We need the sheet cover that closes the rear end of a carrier's roller deck, 60 a year. Datum is the outside of its end face and its lower edge. The deck there is 760 mm wide and 188 mm high outside. A steel rail behind the cover has its inner face 131 mm in. Its top flange, 44 mm deep, and its side flanges, 52 mm deep, run back from there toward the end, 1.5 mm inside the deck's outer faces. The side flanges have M4 threads 91 mm in, 44 and 159 mm up. Side skirts begin 102 mm in. On top lies a plastic guide plate, whose M6 screws pass down into the rail 107 mm in and 305 mm each side of centre. A cabinet stands 18 mm behind the end face. People lean and rest their hands here, so no edge may cut.

The rail carries the load, so this is only a skin: 1.5 mm DC01, cut by laser and bent into a cap with an end face, a top and two sides. Its thickness fills the 1.5 mm step, so it sits on the rail's flanges and finishes flush with the deck.

The top is 129 mm deep and stops 2 mm short of the rail's inner face, clear of the rollers' side. The guide's screws clamp it there through 8 mm holes, loose enough for M6. The sides end 0.5 mm before the seam, so they do not push against the skirts. Two M4 screws hold each side.

The underside stays open. Outer edges are broken by 0.3 mm before painting.

The model, in CadQuery:

```python
"""Deck rear cover. The outside of its end face lies on y = 0, and +y points into the deck; its lower edge lies on z = 422. The broken edges are not drawn."""

import cadquery as cq

SIDES = (-1, 1)
CLEAR = {3: 3.4, 4: 4.5, 5: 5.5, 6: 6.6, 8: 9, 12: 13.5}  # ISO 273 clearance holes
HALF = 380
DECK_L, DECK_Z, DECK_TOP, COVER_T = 1262, 422, 610, 1.5
SEAMS, SEAM_SCREW, SKIRT_SCREWS = (178, 1160), 11, (466, 581)
WEB_Y = (SEAMS[0] + 29, SEAMS[1] - 29)
GUIDE_SCREW_X = 305
GUIDE_SCREW_Y = 24

seam = DECK_L - SEAMS[1]

bend, web = 2 * COVER_T, seam + WEB_Y[0] - SEAMS[0]


def flange(plane, height, length):
    """A square flange with its outside corner at the plane's origin; the sheet reaches it along x, and it rises along y."""
    return (
        cq.Workplane(plane)
        .moveTo(-bend - 1, 0)
        .lineTo(-bend, 0)
        .tangentArcPoint((0, bend), relative=False)
        .lineTo(0, height)
        .lineTo(-COVER_T, height)
        .lineTo(-COVER_T, bend)
        .tangentArcPoint((-bend, COVER_T), relative=False)
        .lineTo(-bend - 1, COVER_T)
        .close()
        .extrude(length)
    )


end_face = cq.Workplane("XY", origin=(0, 0, DECK_Z)).box(
    2 * (HALF - bend), COVER_T, DECK_TOP - bend - DECK_Z, centered=(True, False, False)
)

top_plane = cq.Plane(origin=(HALF - bend - 1, 0, DECK_TOP), xDir=(0, 0, 1), normal=(-1, 0, 0))
top = flange(top_plane, web - 2, 2 * (HALF - bend - 1)).union(
    cq.Workplane("XY", origin=(0, bend + 1.5, DECK_TOP - COVER_T)).box(
        2 * HALF, seam - bend - 2, COVER_T, centered=(True, False, False)
    )
)

side_plane = cq.Plane(origin=(HALF, 0, DECK_Z), xDir=(1, 0, 0), normal=(0, 0, 1))
side = flange(side_plane, seam - 0.5, DECK_TOP - bend - 1 - DECK_Z).union(
    cq.Workplane("XY", origin=(HALF - COVER_T, bend + 1.5, DECK_TOP - 2 * bend)).box(
        COVER_T, seam - bend - 2, 2 * bend - COVER_T - 0.4, centered=False
    )
)

skirt_holes = (
    cq.Workplane("YZ")
    .pushPoints([(seam - SEAM_SCREW, z) for z in SKIRT_SCREWS])
    .circle(CLEAR[4] / 2)
    .extrude(HALF, both=True)
)
guide_holes = (
    cq.Workplane("XY", origin=(0, 0, DECK_TOP - 2))
    .pushPoints([(s * GUIDE_SCREW_X, web - GUIDE_SCREW_Y) for s in SIDES])
    .circle(8 / 2)
    .extrude(3)
)

result = (
    end_face.union(top)
    .union(side)
    .union(side.mirror("YZ"))
    .cut(skirt_holes)
    .cut(guide_holes)
)
```
